A 1,000 V terminal block has a well in its front, through which a fitter reaches a live copper bar. This part shuts the well and must come off again for service.

Measure from the block's front face and its centre lines, in mm. The block is 24 thick. The well runs ±9.2 along the block and ±8.5 across it. Its side walls begin at depth 5, and their outer faces are sunk to ±10.6 down to depth 20.3. Inside the well, each side wall has a pocket 0.9 deep, from depth 14 to 17.8 and ±6.3 along the block.

Neighbouring blocks touch both sides, so nothing may stand out or spread beyond ±12. A small screwdriver blade under either end should lift the cover with roughly 15 N. The insulation must be V-0. Make 100,000 a year.

With neighbours touching both sides, the snaps cannot spread outward. I put them on two inner guides that spring inward, while plain 1.4 mm legs sit in the sunk seats outside and finish flush at 24 mm.

Each guide is 1.3 mm thick with a 0.8 mm barb, at least 12.6 mm from the plate. Snapping in bends it by 0.75 mm and strains it by 1.5 × 1.3 × 0.75 / 12.6² ≈ 0.9%, which PA6 V0 bears repeatedly. The barb's holding face is at 45°, so a blade can lift the cover; the 15 N is to be tested.

Lugs on the guides reach ±9 mm and centre the cover in the well. Small stops rest on the walls at depth 5. The face is 16.4 mm long, which leaves room for a blade at both ends.

Nearly everything is one U-shaped section, so it is injection moulded along that section. Only the notch in the face needs a slide.

CAD program (build123d, mm):

```python
"""Centre cover. A U that straddles the housing. Two guides snap into the well and spring inward over 45 degree barbs, so that
a blade under either end lifts it off between neighbours."""

from build123d import *

THICK = 24
SIDE = THICK / 2
DRAFT = 0.5
CORNER = 0.3
PLAY = 0.2
STEP = 5
THROAT_R = 7.4
THROAT_WALL = 1.1
SLEEVE = THROAT_R + THROAT_WALL
COVER_L, COVER_PLATE, COVER_STEP, COVER_STEP_AT, LEG_L, LEG_T = 16.4, 2.2, 0.9, -1, 19, 1.4
NOTCH_AT, NOTCH_W, RIB_ROOT, RIB_TOP, PIP = -5.1, 4.7, 4.1, 2.5, 0.9
WELL, COVER_END, COVER_SEAT = 9.2, 20.3, SIDE - LEG_T
BARB_AT, BARB_H, BARB_W, GUIDE_L, GUIDE_T, STOP_T = 14, 0.8, 12, 17.5, 1.3, 1


def rect(x0, x1, y0, y1):
    return [(x0, y0), (x1, y0), (x1, y1), (x0, y1)]


def flip(points):
    return [(x, -y, *radius) for x, y, *radius in reversed(points)]


UP = (Align.CENTER, Align.CENTER, Align.MIN)


def plan(*outlines, r=CORNER):
    """Outlines as faces with rounded corners; a third number on a point is its own radius."""
    with BuildSketch() as sketch:
        for points in outlines:
            Polygon(*[point[:2] for point in points], align=None)
            for x, y, *radius in points if r else []:
                fillet(sketch.vertices().sort_by_distance((x, y, 0))[0], radius[0] if radius else r)
    return sketch.sketch


def drafted(sketch, z0, z1, r=0):
    """A sketch raised from z0 to z1, narrowing by the draft; r rounds its far end."""
    prisms = []
    for face in sketch.faces():
        with BuildPart() as prism:
            extrude(Pos(Z=z0) * face, z1 - z0, dir=(0, 0, 1))
            draft(prism.faces() - prism.faces().filter_by(Plane.XY), Plane((0, 0, z0), z_dir=(0, 0, z1 - z0)), DRAFT)
            if r:
                fillet(prism.edges().group_by(Axis.Z)[-1 if z1 > z0 else 0], r)
        prisms += prism.solids()
    return Part(prisms)


face = [(-SIDE, 0), (COVER_STEP_AT, 0), (COVER_STEP_AT, COVER_STEP), (SIDE - 1.8, COVER_STEP), (SIDE - 1.5, COVER_STEP - 0.2),
        (SIDE, COVER_STEP - 0.2)]
leg = [(SIDE, 3), (SIDE - 0.4, 3.3), (SIDE - 0.4, 4.2), (SIDE, 4.5), (SIDE, LEG_L), (COVER_SEAT, LEG_L)]
inside = [(COVER_SEAT, COVER_PLATE), (NOTCH_AT - 0.6, COVER_PLATE), (NOTCH_AT - 1.6, LEG_T), (-COVER_SEAT, LEG_T)]
out, root = SLEEVE - 0.05, LEG_T - CORNER
guide = [(out, root), (out, BARB_AT), (out + BARB_H, BARB_AT + BARB_H), (out + BARB_H, BARB_AT + BARB_H + 0.5), (out - CORNER, GUIDE_L),
         (out - GUIDE_T, GUIDE_L), (out - GUIDE_T, root)]
lug = rect(out - GUIDE_T, out, STEP + 1, STEP + 4)
stop = rect(out + 1, COVER_SEAT + CORNER, root, STEP + 0.1)
left_leg, left_guide, left_lug, left_stop = ([(-x, y) for x, y in reversed(points)] for points in (leg, guide, lug, stop))
with BuildPart() as cover:
    add(drafted(plan(face + leg + inside + left_leg, r=0.25), 0, COVER_L / 2))
    add(drafted(plan(guide, left_guide, r=0), 0, BARB_W / 2))
    add(drafted(plan(lug, left_lug, r=0), 0, WELL - PLAY))  # they centre the cover between the well's ends
    extrude(plan(stop, left_stop, r=0), STOP_T / 2)  # they seat on the well's walls
    with Locations((0, LEG_L, 0)), GridLocations(THICK - LEG_T, 0, 2, 1):  # stop pips on the legs' ends
        Box(PIP, 2 * (COVER_END - LEG_L), PIP / 2, align=UP)
    mirror(about=Plane.XY)
    with Locations((NOTCH_AT, COVER_STEP, 0)):
        Box(SIDE / 2, 2, NOTCH_W, align=(Align.MIN, Align.MAX, Align.CENTER), mode=Mode.SUBTRACT)
    with BuildSketch(Plane.YZ.offset(NOTCH_AT + CORNER)):
        Polygon(*flip([(0.1, RIB_TOP / 2), (COVER_STEP, RIB_ROOT / 2)]), (0.1, RIB_TOP / 2), (COVER_STEP, RIB_ROOT / 2), (LEG_T, 0), align=None)
    extrude(amount=SIDE - NOTCH_AT - CORNER - PLAY)

result = cover.part
```
